Two upright tubes inside a robot's figure end in a plate. On it stand the neck and the two beams that carry the arms.

Datum: the middle between the tubes, x across, y backward.
- Below, welded: tubes 25 mm (x) by 50 mm (y), at x = ±30.
- Above, welded: the neck tube, 25 mm outside, at y = −18. It must drain at its foot before coating.
- Above, screwed: two beams. Each has M8 screws at x = 17, y = 24 and x = 29, y = −4, reaching 8 mm below the beam, and a 6 mm dowel at x = 39, y = 12; the other side is mirrored.
- The finished body is lowered over the plate through a 110 mm round hole on the datum.

One beam may twist with 125 N m about the x axis; beams are 50 mm wide, from y = −15 to 35. 150 a year, indoors.

The 110 mm hole sets the outline. The plate is 92 × 68 mm, which leaves a 3.5 mm ledge for the weld outside each tube and in front of the neck. With square corners it would measure 114 mm across and not pass; a 14 mm corner radius brings that to about 104 mm.

The twist tries to tip a beam about its front edge and pulls the rear screw with about 3 kN. The screws need full threads, so the plate is 10 mm thick: they engage for 8 mm and never reach the tubes below.

S235 welds readily to the tubes. The outline is laser cut. The four M8 threads and two reamed 6 mm dowel holes are machined afterwards. The two rear threads come out right at the tubes' inner rear corners, where a weld all round would run into them. Each tube's seam therefore stays open for 15 mm round that corner, about a tenth of its length, and ends at least 3 mm short of the thread. A 10 mm hole under the neck opens between the tubes and drains it.

The model, in CadQuery:

```python
"""Mast plate."""

import cadquery as cq

SIDES = (1, -1)  # the robot's left, then its right
MAST_PLATE, MAST_PLATE_R = (92, 68, 10), 14
NECK_Y = -18
NECK_VENT = 10
BEAM_SCREWS = [(17, 24), (29, -4)]  # the first comes out at the tube's inner rear corner, where the weld stays open for 15 mm
BEAM_DOWEL = (39, 12)
DOWEL = 6

plate = (
    cq.Workplane("XY")
    .box(*MAST_PLATE, centered=(True, True, False))
    .edges("|Z")
    .fillet(MAST_PLATE_R)
)

top = cq.Workplane("XY", origin=(0, 0, MAST_PLATE[2]))
plate = plate.cut(top.center(0, NECK_Y).circle(NECK_VENT / 2).extrude(-MAST_PLATE[2]))
for d, places in ((8, BEAM_SCREWS), (DOWEL, [BEAM_DOWEL])):
    holes = (
        cq.Workplane("XY", origin=(0, 0, MAST_PLATE[2]))
        .pushPoints([(s * x, y) for s in SIDES for x, y in places])
        .circle(d / 2)
        .extrude(-MAST_PLATE[2])
    )
    plate = plate.cut(holes)

result = plate
```
